Here the tether of an underwater vehicle ends and its phases, screen and fibre are joined to the vehicle's leads. The housing is filled under vacuum with oil, which is kept at 0.05 MPa above the sea, down to 500 m. It holds a terminal strip of 100 × 50 × 36 mm and a splice tray of 130 × 56 × 14 mm. The tether enters at one end by an M32 × 1.5 gland, with a 1/2-20 UNF oil port; at the other end are an M24 × 1.5 power connector with a 21 mm stud and two 1/2-20 ports. All that screws into these threads seals on the plain milled face, with an O-ring in a groove under its hexagon. The phases carry 1600 V, so the housing is earthed: an M5 stud on the pocket's floor takes the tether's screen and the power lead's earth core, and another outside, at the power connector's end, bonds the housing to the vehicle. It stands on a deck with 205 mm of height above it, on four M6 screws in a 210 × 50 mm pattern, and a flat 12 mm lid closes it from the side. Six a year.

Oil balances the sea, so at work the walls carry only 0.05 MPa, and during the vacuum filling 0.1 MPa from outside; the threads and the lid's seal set their thickness. At six a year the box is milled from one block of 6061-T6, with no weld to leak: 320 × 180 × 90 mm, with a pocket of 272 × 132 × 76 mm. Strip and tray lie side by side on its floor, with 40 mm above the strip for bending the cores.

The 24 mm walls take the power connector's 21 mm stud. Their rim has room for the lid screws, 9 mm in from the edge, and inside them a 5 mm groove for an O-ring. Twelve M6 screws hold the lid; the oil's overpressure puts under 200 N on each.

Standing on its long side, the box is 180 mm high, and the lid faces outward, where the crew can reach it. The floor is 14 mm thick, so the screws of strip and tray stay blind.

The part in CadQuery (millimetres):

```python
"""Termination box, drawn lying on its floor: z = 0 is the floor's outer face, and the lid's side is up.

On the deck it stands on its -y side, so that y points up and z outward. The power connector is at the +x end.
"""

from math import radians, tan
import cadquery as cq

PORT, STARBOARD = -1, 1
SIDES = (PORT, STARBOARD)
FORE, AFT = -1, 1
ENDS = (FORE, AFT)
PITCH = {3: 0.5, 4: 0.7, 5: 0.8, 6: 1, 8: 1.25, 10: 1.5, 12: 1.75, 16: 2, 20: 2.5}  # ISO 261, coarse
PORT_D, HIGH_PORT_D, GLAND_PORT_D = 12.7, 24, 32
GROOVE_DEEP = 2.75
TAB_L = 10
BOX = (320, 180, 90)
BOX_WALL = 24
BOX_FLOOR = 14
BOX_R = 14
BOX_PORT_Z = 56
LID_SCREW_INSET = 9
LID_GROOVE_W = 5
LID_GROOVE_INSET = 19
GLAND_Z = 40
LID_SCREWS = [(x, s * (BOX[1] / 2 - LID_SCREW_INSET)) for x in (-140, -70, 0, 70, 140) for s in SIDES] + [(e * (BOX[0] / 2 - LID_SCREW_INSET), 0) for e in ENDS]
BOX_FEET = [(x, z) for x in (-105, 105) for z in (20, 70)]
BOX_PORTS, BOX_OIL_Y, EARTH_AT = ((-42, HIGH_PORT_D), (0, PORT_D), (42, PORT_D)), 45, (-60, -45)  # power, telemetry, bleed plug
TERMINALS, TERMINALS_AT, SPLICE_TRAY, SPLICE_TRAY_AT = (80, 50, 36), (35, -35), (110, 56, 14), (35, 32)
FOOT_THREAD = 15


def tapped_holes(face, points, d, depth):
    """Blind tapped holes that go down from a face, drawn at the thread's diameter."""
    r, core = d / 2, round(d - PITCH[d], 1) / 2
    core_depth = depth + 3 * PITCH[d]
    tool = (
        cq.Workplane("XZ")
        .polyline([
            (0, 0), (r, 0), (r, -depth), (core, -depth), (core, -core_depth),
            (0, -core_depth - core * tan(radians(31))),
        ])
        .close()
        .revolve(360, (0, 0), (0, 1))
        .val()
    )
    return face.pushPoints(points).eachpoint(lambda loc: tool.moved(loc), True)


def module_screws(size, x, y=0):
    return [(x + e * (size[0] + TAB_L) / 2, y) for e in ENDS]


def box_block(inset, z, height):
    """A block with the pocket's outline, or with one that runs beside it in the rim."""
    return (
        cq.Workplane("XY", origin=(0, 0, z))
        .rect(BOX[0] - 2 * inset, BOX[1] - 2 * inset)
        .extrude(height)
        .edges("|Z")
        .fillet(BOX_R + BOX_WALL - inset)
    )


top = cq.Workplane("XY", origin=(0, 0, BOX[2]))
floor = cq.Workplane("XY", origin=(0, 0, BOX_FLOOR))
foot_side = cq.Workplane("XZ", origin=(0, -BOX[1] / 2, 0))
gland_end = cq.Workplane("YZ", origin=(-BOX[0] / 2, 0, 0))
port_end = cq.Workplane("YZ", origin=(BOX[0] / 2, 0, 0))

# body, pocket and lid groove
part = cq.Workplane("XY").rect(*BOX[:2]).extrude(BOX[2]).edges("|Z").fillet(BOX_R)
part = part.cut(box_block(BOX_WALL, BOX_FLOOR, BOX[2]))
groove = box_block(LID_GROOVE_INSET - LID_GROOVE_W / 2, BOX[2], -GROOVE_DEEP).cut(
    box_block(LID_GROOVE_INSET + LID_GROOVE_W / 2, BOX[2], -GROOVE_DEEP)
)
part = part.cut(groove)

# blind tapped holes: lid, feet, modules and earths
module_points = module_screws(TERMINALS, *TERMINALS_AT) + module_screws(SPLICE_TRAY, *SPLICE_TRAY_AT)
part = (
    part.cut(tapped_holes(top, LID_SCREWS, 6, 14))
    .cut(tapped_holes(foot_side, BOX_FEET, 6, FOOT_THREAD))
    .cut(tapped_holes(floor, module_points, 4, 7.5))
    .cut(tapped_holes(floor, [EARTH_AT], 5, 8))
    .cut(tapped_holes(port_end, [(BOX_PORTS[2][0], BOX_FLOOR + 6)], 5, 8))
)

# ports through the end walls, 1 mm into the pocket to clear its rounded corners
part = part.cut(gland_end.center(0, GLAND_Z).circle(GLAND_PORT_D / 2).extrude(BOX_WALL + 1))
part = part.cut(gland_end.center(BOX_OIL_Y, BOX_PORT_Z).circle(PORT_D / 2).extrude(BOX_WALL + 1))
for y, d in BOX_PORTS:
    part = part.cut(port_end.center(y, BOX_PORT_Z).circle(d / 2).extrude(-(BOX_WALL + 1)))

result = part
```
